Three jaws and a wedge meet in the middle of a robot gripper, and this cover keeps chips out of them. Heights count from its seat.
- Seat in the housing: a hexagon 53.4 mm across flats with 4.2 mm corner radii, crossed by the three jaws.
- Six M2.5 threads in the seat at radius 26, one towards each corner.
- The jaws slide 0.3 mm below the seat, and the wedge rises to the same height.
- Outside the cover, raised parts of the jaws come in to 27.5 mm from the axis.
- Fingers sweep across at 2.5 mm and must not touch cover or screws.
- Chips fall on it, and fitters wipe it down. 400 a year.

Flat and thin, this is a sheet part: 304 stainless, which needs no coating to wear through, laser-cut and then countersunk on the mill.

At 2 mm thick it stays 0.5 mm below the fingers. The M2.5 heads are 5.6 mm wide and sink 1.35 mm, which leaves 0.65 mm of straight hole under each cone, and nothing stands proud.

The outline is 53 mm across flats with 4 mm corners, so it drops into the seat with 0.2 mm all round. The jaws' raised parts then stop 1 mm short of its edge. A 0.4 mm chamfer takes the sharpness off the upper rim. The underside stays plain, because jaws and wedge pass only 0.3 mm below it.

The part in build123d (millimetres):

```python
"""Cover."""

from build123d import *

CLEARANCE = {2.5: 2.9, 3: 3.4, 4: 4.5, 5: 5.5, 8: 8.5}
SUNK_HEAD = 2.24  # ISO 10642: head diameter over thread diameter
COVER_AF = 53
COVER_CORNER = 4
COVER_T = 2
COVER_EDGE = 0.4
COVER_SCREW = 2.5
COVER_SCREW_R = 26
COVER_SCREWS = range(0, 360, 60)


def cover_outline(play=0):
    with BuildSketch(mode=Mode.PRIVATE) as outline:
        RegularPolygon(COVER_AF / 2 + play, 6, major_radius=False)
        fillet(outline.vertices(), COVER_CORNER + play)
    return outline.sketch


with BuildPart() as cover:
    extrude(cover_outline(), COVER_T)
    chamfer(cover.edges().group_by(Axis.Z)[-1], COVER_EDGE)
    with Locations((0, 0, COVER_T)), PolarLocations(COVER_SCREW_R, len(COVER_SCREWS)):
        CounterSinkHole(CLEARANCE[COVER_SCREW] / 2, SUNK_HEAD * COVER_SCREW / 2, COVER_T, 90)

result = cover.part
```
